- Top plate of the welded steel frame of a motorised skate. It passes a 15 t load (147 kN) from a turntable into the frame. 200 a year.
- Datum: centre of the underside, z up, x across the skate.
- Thrust bearing: lower washer 180 outside, 140 inside, centred, its underside at z = 11.
- King bush: 38 mm press fit, centred, pushed in from below.
- Four bronze pads, 25 mm across and 9.8 high, at x ±125, y ±56, tops at z = 17.8.
- Frame walls meet the underside at y ±50 to 62, x ±62 to 74, x ±159 to 179 and y ±208 to 220. Facings outside the last reach y ±224.
- The walls at y ±208 to 220 meet it as far as x ±215. The turning disc's underside is at z = 18.
- Factory floors, with oil, grit and grease.

The load arrives on a ring and leaves through walls close beneath it, so a flat plate will do. Over the washer the pressure is 147 kN / 10,050 mm² = 15 MPa. I take 12 mm S355, laser-cut to 430 x 448, which covers all the walls.

Welding will pull the plate out of flat, and the needle bearing needs a true face. Its seat is therefore milled after welding, 180.4 across and 1 deep, so that its rim also centres the washer. The 38 mm bush bore and the four pad pockets are cut in the same set-up, which keeps them true to the seat.

The pockets are 4 deep. That leaves 8 mm of plate, with a frame wall directly below each. The bush bore has its lead-in on the underside, where the bush enters. Four 6.6 mm tooling holes on a 200 mm square lie hidden under the disc. The corners have a 6 mm radius and the upper edge 5 mm.

The part in build123d (millimetres):

```python
"""Deck."""

from build123d import *

BAY_Y = 220
FACING = 4
DECK_X = 215
DECK_Y = BAY_Y + FACING
PLATE = 12
DECK_CORNER = 6
DECK_EDGE = 5
DECK_HOLE, DECK_HOLES = 6.6, (200, 200)  # tooling holes under the disc
SPINE_Y = 50
LEAD_IN = 0.5
THRUST_OD = 180
THRUST_SEAT_D, THRUST_SEAT = THRUST_OD + 0.4, 1  # milled flat after welding; it centres the lower washer
BUSH_OD = 38
RIM_PAD_D = 25
RIM_PAD_SUNK = 4
RIM_PADS = (250, 2 * SPINE_Y + PLATE)
UP, DOWN = (Align.CENTER, Align.CENTER, Align.MIN), (Align.CENTER, Align.CENTER, Align.MAX)
BOTH = (1, -1)


def rod(d, z0, z1, at=(0, 0), mode=Mode.ADD):
    """A cylinder along z between two heights, in the part being built."""
    with Locations((*at, min(z0, z1))):
        Cylinder(d / 2, abs(z1 - z0), align=UP, mode=mode)


def bore(d, z0, z1, at=(0, 0)):
    rod(d, z0, z1, at, Mode.SUBTRACT)


def facing(point, way):
    """A place whose z points along way."""
    return Plane(origin=point, z_dir=way).location


def grid(size, centre=(0, 0)):
    return [(centre[0] + i * size[0] / 2, centre[1] + j * size[1] / 2) for i in BOTH for j in BOTH]


with BuildPart() as deck:
    with BuildSketch():
        RectangleRounded(2 * DECK_X, 2 * DECK_Y, DECK_CORNER)
    extrude(amount=PLATE)
    fillet(deck.edges().group_by(Axis.Z)[-1], DECK_EDGE)
    with Locations(facing((0, 0, 0), (0, 0, -1))):
        CounterSinkHole(BUSH_OD / 2, BUSH_OD / 2 + LEAD_IN, counter_sink_angle=90)
    bore(THRUST_SEAT_D, PLATE - THRUST_SEAT, PLATE)
    for at in grid(DECK_HOLES):
        bore(DECK_HOLE, 0, PLATE, at)
    with Locations(*[(*at, PLATE) for at in grid(RIM_PADS)]):
        Hole(RIM_PAD_D / 2, RIM_PAD_SUNK)
        Cone(RIM_PAD_D / 2, RIM_PAD_D / 2 + LEAD_IN, LEAD_IN, align=DOWN, mode=Mode.SUBTRACT)

result = deck.part
```
